A screw compressor stands on two bearing strips, one under each row of feet. They bridge a pair of upright plates. We need 120 strips a year, preferably one design for both sides.

Measure across from the compressor's centreline and along from the front upright's outer face. The uprights occupy 0 to 20 and 385 to 405 mm along. Each offers a shoulder from 115 to 340 mm out. The shoulders lie 25 mm below the plane of the compressor's feet.

The feet are 35 mm thick, with 26 mm holes at 285 mm out and 63 and 242 mm along. They take M24 × 65 bolts with 4 mm washers, put in from above. Allow 4.1 kN down at each hole, peak torque included. The space below is cramped.

The 25 mm between shoulders and feet sets the thickness. A flat S235 plate, 225 × 405 mm, covers both shoulders and ends flush with the uprights' outer faces, where it is welded.

Both bolt holes are tapped M24 right through. The bolts reach 65 - 35 - 4 = 26 mm down, so they fill the whole thread and no nut has to be held underneath. The laser cuts the plate and a jig places the threads.

With plain through threads and no top or bottom, the same piece turned over serves the other side.

Between the uprights it works as a beam of 365 mm span. The two 4.1 kN loads give about 0.43 kN m at the second hole. With the hole taken out of the width, that is 20 MPa.

The model, in CadQuery:

```python
"""Pedestal top."""

import cadquery as cq

PEDESTAL_Y, PEDESTAL_HALF, PEDESTAL_T, PEDESTAL_TOP_T = (2075, 2460), 340, 20, 25
NOTCH_HALF = 115
COMPRESSOR_Y = 2070
CASING_FOOT_X = 285
CASING_FOOT_Y = (68, 247)
CASING_FOOT_THREAD = 24

width = PEDESTAL_HALF - NOTCH_HALF
length = PEDESTAL_Y[1] + PEDESTAL_T - PEDESTAL_Y[0]

result = (
    cq.Workplane("XY", origin=(NOTCH_HALF, 0, 0))
    .box(width, length, PEDESTAL_TOP_T, centered=(False, False, True))
    .faces(">Z")
    .workplane(origin=(0, 0, 0))
    .pushPoints([(CASING_FOOT_X, COMPRESSOR_Y + y - PEDESTAL_Y[0]) for y in CASING_FOOT_Y])
    .hole(CASING_FOOT_THREAD)
)
```
